The underside of a small throttle servo needs closing. Heights are from this piece's own underside, plan positions from its centre, in mm. The frame above ends at 3.5 with a 40.1 × 19.3 outline and a 38.3 × 17.3 room, and the two must locate each other sideways. Four 2 mm screws pass up at (±18, ±7.5), heads 3.8 across bearing on the underside; the frame has a screw column at each, reaching 2.2 inward from the screw. The motor, 17.1 across at x 9.15, ends at 2.7, and its tags and wires hang down to 1.4. The lead's rubber grommet sits in the −x end wall, centred on the seam: neck 6 × 2.8, to be squeezed by 0.4 each way, inner flange down to 1.6. No working load beyond the screws. Damp, oily, 70 °C. 100,000 a year.

This is a shallow tray in PA6-GF30, moulded in a two-plate tool parted at the seam. The floor is 1.2 mm thick, which leaves 0.2 mm under the lowest wires. The outside tapers by 0.5° for release.

Two lips, 0.85 mm thick, rise 0.8 mm into the frame along the long sides with 0.05 mm of gap. They run from x −15.7 to 1.7, between the screw columns and the motor, where there is free wall to bear on. Their outer top edges are chamfered so that they find the frame.

Below the seam, the lips stand on solid material from the floor up to 3.5, from the screw corner at x −15.8 to 1.7 and from y ±7.75 to the wall at ±8.65. Lips carried straight down to the floor would stand 0.05 mm off the long wall and 0.1 mm off the screw corner; the slits would be about 2 mm deep, too thin for steel in the tool to fill.

The screw corners stay solid, so the screws clamp through full-height material; the holes are 2.2 mm. Half of the grommet's notch is cut into the end wall, 5.6 mm wide and 1.2 mm deep. The frame has the other half, and closing the seam squeezes the rubber.

The part in CadQuery (millimetres):

```python
"""Bottom cover."""

import math
import cadquery as cq

case_l, case_w, corner_r = 40.5, 19.7, 1.0
draft_angle, edge_r, seam_break = 0.5, 0.25, 0.12
low_seam = 3.5
top_seam = 25.8
screw_pitch = (36.0, 15.0)
screw_clear_d = 2.2
low_room = (38.0, 17.0)
column_r = 2.2
deck_z = 20.7
floor_t = 1.2
lip_h = 0.8
lip_t = 0.85
lip_gap = 0.05
inside_r = 0.3
cover_lip_x = -7.0
cover_lip_l = 17.4
lead_in = 0.3
grommet_neck = (6.0, 2.8)
grommet_squeeze = 0.4
grommet_notch = tuple(size - grommet_squeeze for size in grommet_neck)
grommet_z = low_seam
slope = math.tan(math.radians(draft_angle))
low_seam_in = (top_seam - low_seam) * slope  # the frame above narrows toward the cover by this much a side
low_room_out = (deck_z - low_seam) * slope  # and its room widens by this much

outline = (
    cq.Sketch()
    .rect(case_l - 2 * low_seam_in, case_w - 2 * low_seam_in)
    .vertices()
    .fillet(corner_r - low_seam_in)
    .reset()
)
skin = (
    cq.Workplane(cq.Plane((0, 0, low_seam), (1, 0, 0), (0, 0, -1)))
    .placeSketch(outline)
    .extrude(low_seam, taper=draft_angle)
    .faces(">Z").edges().chamfer(seam_break)
    .faces("<Z").edges().fillet(edge_r)
)

room_l, room_w = (size + 2 * low_room_out for size in low_room)
lip_y = room_w / 2 - lip_gap - lip_t / 2

# the room leaves a column around each case screw
column_x, column_y = (pitch / 2 - column_r for pitch in screw_pitch)
floor = cq.Workplane("XY", origin=(0, 0, floor_t))
room = (
    floor.rect(room_l, 2 * column_y).extrude(low_seam - floor_t)
    .union(floor.rect(2 * column_x, room_w).extrude(low_seam - floor_t))
    .edges("|Z")
    .edges(cq.selectors.BoxSelector(
        (-column_x - 0.1, -column_y - 0.1, 0), (column_x + 0.1, column_y + 0.1, low_seam)
    ))
    .fillet(column_r)
    .faces("<Z").edges().fillet(inside_r)
)
part = skin.cut(room)

# lips that locate the cover, and its half of the grommet's notch
for side in (-1, 1):
    # solid up to the seam, out to the wall and 0.4 into the screw corner, so that no slit is left
    foot_l = cover_lip_l + 0.5
    foot = (
        floor.center(cover_lip_x + cover_lip_l / 2 - foot_l / 2, side * (lip_y + lip_gap / 2))
        .rect(foot_l, lip_t + lip_gap)
        .extrude(low_seam - floor_t)
    )
    lip = (
        floor.center(cover_lip_x, side * lip_y)
        .rect(cover_lip_l, lip_t)
        .extrude(low_seam + lip_h - floor_t)
        .faces(">Z").edges(">Y" if side > 0 else "<Y").chamfer(lead_in)
    )
    part = part.union(foot).union(lip)

part = part.cut(
    cq.Workplane("XY", origin=(-case_l / 2, 0, grommet_z)).box(4, *grommet_notch)
)
part = part.cut(
    cq.Workplane("XY").rarray(*screw_pitch, 2, 2).circle(screw_clear_d / 2).extrude(low_seam)
)

result = part
```
